- Passes the push of a return spring to a sliding sleeve in a needle guide.
- Datum: sleeve axis, and the sleeve's shoulder, facing up.
- Sleeve: 9.44 mm below the shoulder, 8.44 mm above it.
- Spring: 10.2 mm outside, 0.6 mm wire, 1.1 to 2.6 N. Its upper seat is 43 mm above the datum at rest, and it needs 40 mm of that.
- All this moves in a fixed 13 mm bore, 21.5 mm up and back. A 5 mm slot in the bore's wall ends 3 mm above the datum at rest; no coil may stand beside it.
- Dry, no lubricant, many cycles a day.
- Needed: 600 a year.

The spring can't sit on the shoulder itself. Its inside is 9.0 mm and the shoulder's outside 9.44 mm, an overlap of only 0.22 mm a side. A loose ring bridges the two.

- Bore 8.5 mm: slips over the 8.44 mm neck and leaves a 0.47 mm wide ring bearing on the shoulder. At 2.6 N that is about 0.2 MPa.
- Outside 11.5 mm: carries the whole coil and stays 0.75 mm clear of the 13 mm bore.
- Height 3 mm: lifts the first coil exactly to the end of the slot, and leaves the spring its 40 mm.

It is turned and reamed from 303 bar. Stainless resists the wire's end digging in better than aluminium would. Both edges are broken by 0.2 mm so that they don't scrape the bore.

The model, in OpenSCAD:

```openscad
// Collar.

$fn = 96;

NECK_BORE = 8.5;
COLLAR_D = 11.5;
COLLAR_H = 3;

eps = 0.01;

// Revolves a profile of (diameter, z) about z.
module turned(profile) {
    rotate_extrude()
        polygon(concat(
            [[0, profile[0][1]]],
            [for (p = profile) [p[0] / 2, p[1]]],
            [[0, profile[len(profile) - 1][1]]]
        ));
}

// Profile of a cylinder with both edges chamfered.
function barrel(d, low, high, edge = 0.3) =
    [[d - 2 * edge, low], [d, low + edge], [d, high - edge], [d - 2 * edge, high]];

COLLAR = barrel(COLLAR_D, 0, COLLAR_H, 0.2);

difference() {
    turned(COLLAR);
    translate([0, 0, -eps])
        cylinder(d = NECK_BORE, h = COLLAR_H + 2 * eps);
}
```
